Please draw the member that joins the two mild steel floor rails at the front of a pump's base and carries one foot of the oil tank. Take the left rail's inner face, the base's front edge and the floor as zero.

The rails' inner faces are flat, 75 mm high and 222 mm apart. The foot's sole is 38 mm wide and lies at height 75, level with the rails' tops. Its M8 bolt stands 49 mm from the left rail and 16 mm behind the front edge, and needs a nut underneath. The tank's front wall stands 42 mm behind the front edge.

If the pump rocks on two of its four feet, half of 137 kg comes down here: 672 N. When it is hoisted by the tank, the base hangs from the same bolts; allow 672 N for that too. We build 600 pumps a year.

A 222 mm length of 75 x 40 x 5 mm channel, sawn square from S235, fills the gap between the rails. It is as high as they are, so the tank's feet find one level, and its ends can be welded to the rails' flat faces.

The flanges point forward and end at the base's front edge. That puts the top flange under the foot and leaves the nut open to a spanner from the front. One 9 mm hole takes the M8 bolt, 24 mm from the channel's back.

The flange is the weak place when the bolt pulls on it. From bolt to web is 24 - 5 = 19 mm. If only the sole's 38 mm of flange helps, the stress is 672 x 19 / (38 x 5² / 6) = 81 MPa, about a third of the steel's yield.

The model, in OpenSCAD:

```openscad
// Front cross member. x = 0 is the tank's middle, y = 0 the channel's back and z = 0 the floor.
// The left rail's inner face is at x = -131, and the base's front edge at y = -40.

$fn = 96;

CLEAR_8 = 9;
TANK_W = 240;
FOOT_HOLE = 26;
FOOT_X = -82;
FOOT_BOLT_Y = TANK_W / 2 + FOOT_HOLE;
BASE_H = 75;  // parallel flanges without root radii
FLANGE = 40;
WEB = 5;
LEFT_RAIL_X = -131;  // the rails' inner faces
RIGHT_RAIL_X = 91;
BASE_FRONT = -162;
CROSS_Y = -BASE_FRONT - FLANGE;
eps = 0.01;

// Channel with 40 flanges, its back on the second axis.
module channel(width = BASE_H) {
    polygon([
        [0, 0], [FLANGE, 0], [FLANGE, WEB], [WEB, WEB],
        [WEB, width - WEB], [FLANGE, width - WEB], [FLANGE, width], [0, width]
    ]);
}

difference() {
    translate([LEFT_RAIL_X, 0, 0])
        rotate([90, 0, 90])
            linear_extrude(RIGHT_RAIL_X - LEFT_RAIL_X)
                mirror([1, 0]) channel();

    translate([FOOT_X, CROSS_Y - FOOT_BOLT_Y, BASE_H - WEB - eps])
        cylinder(d = CLEAR_8, h = WEB + 2 * eps);
}
```
